Background: on a rotation stage, a brass ring is clamped to a turning drum by finger, through a slot in the fixed base. Design the screw that does it. Distances run outward from the rotation axis along the screw's own line.

- The ring has an M5 x 0.5 thread starting at 26 mm and running 9 mm inward.
- The screw presses on the end of a 4.4 mm brass pad, which lies at 19 mm when clamped.
- The base's rim ends at 42 mm. Its slot is 7 mm high and begins at 26 mm. It reaches 12.5 mm to one side of the screw's middle position and 17.5 mm to the other.
- The screw swings with the ring, 12° toward the short side and 19° toward the long one, without touching.
- The bench lies 9.5 mm below the screw's line.
- Finger torque of 0.2 N m must give at least 200 N on the pad.
- Dry indoor use; 500 a year.

The thread starts deep inside the base, so the screw needs a long shank and a head outside the rim. I turn it in one piece from stainless 303.

The threaded end is 10 mm long and the 6 mm shank 15 mm. When the pad is tight the shoulder is still 3 mm short of the ring, so the force reaches the pad. The shank has 0.5 mm above and below in the slot and clears its ends at full swing. The head sits 2 mm outside the rim.

At a friction of 0.15 the fine thread and the tip need about 0.69 N mm per newton, so 0.2 N m gives roughly 290 N. The head is 11.7 mm across and 5.5 mm long, knurled for fingers, and stays 3.6 mm above the bench.

A slim shank this long bends under the tool, so it is turned in two lengths, with the thick bar behind carrying each.

CAD program (FreeCAD, mm):

```python
"""Clamp screw. z runs outward along its line from the underside of the head, 44 mm from the rotation axis when clamped."""

from math import sqrt
import FreeCAD as App
import Part
from FreeCAD import Vector

EDGE = 0.5
KNURL_DEPTH = 0.3
CLAMP_SHANK_D = 6
CLAMP_L = 25
CLAMP_THREAD = 5
CLAMP_THREAD_L = 10
THUMB_D = 11.7
THUMB_H = 5.5
THUMB_RIBS = 45


def knurl(body, d, z, length, ribs):
    side = KNURL_DEPTH * sqrt(2)
    groove = Part.makeBox(side, side, length, Vector(-side / 2, -side / 2, z))
    groove.rotate(Vector(0, 0, 0), Vector(0, 0, 1), 45)
    groove.translate(Vector(d / 2, 0, 0))
    return body.cut([groove.rotated(Vector(0, 0, 0), Vector(0, 0, 1), i * 360 / ribs) for i in range(ribs)])


def turned(outline):
    """A solid of revolution about z from its (diameter, z) corners."""
    points = [Vector(d / 2, 0, z) for d, z in outline]
    profile = Part.Face(Part.makePolygon(points + points[:1]))
    return profile.revolve(Vector(0, 0, 0), Vector(0, 0, 1), 360)


def land(d, z0, z1, first=0, last=0):
    """Corners of one turned diameter from z0 up to z1, with a chamfer at either end."""
    corners = [(d - 2 * first, z0), (d, z0 + first), (d, z1 - last), (d - 2 * last, z1)]
    return list(dict.fromkeys(corners))


def solid(outline):
    return turned([(0, outline[0][1]), *outline, (0, outline[-1][1])])


CLAMP_OUTLINE = (land(CLAMP_THREAD, -CLAMP_L, CLAMP_THREAD_L - CLAMP_L, EDGE) + land(CLAMP_SHANK_D, CLAMP_THREAD_L - CLAMP_L, 0)
                 + land(THUMB_D, 0, THUMB_H, EDGE, EDGE))

screw = solid(CLAMP_OUTLINE)
screw = knurl(screw, THUMB_D, 0, THUMB_H, THUMB_RIBS)

result = screw
Part.show(result)
```
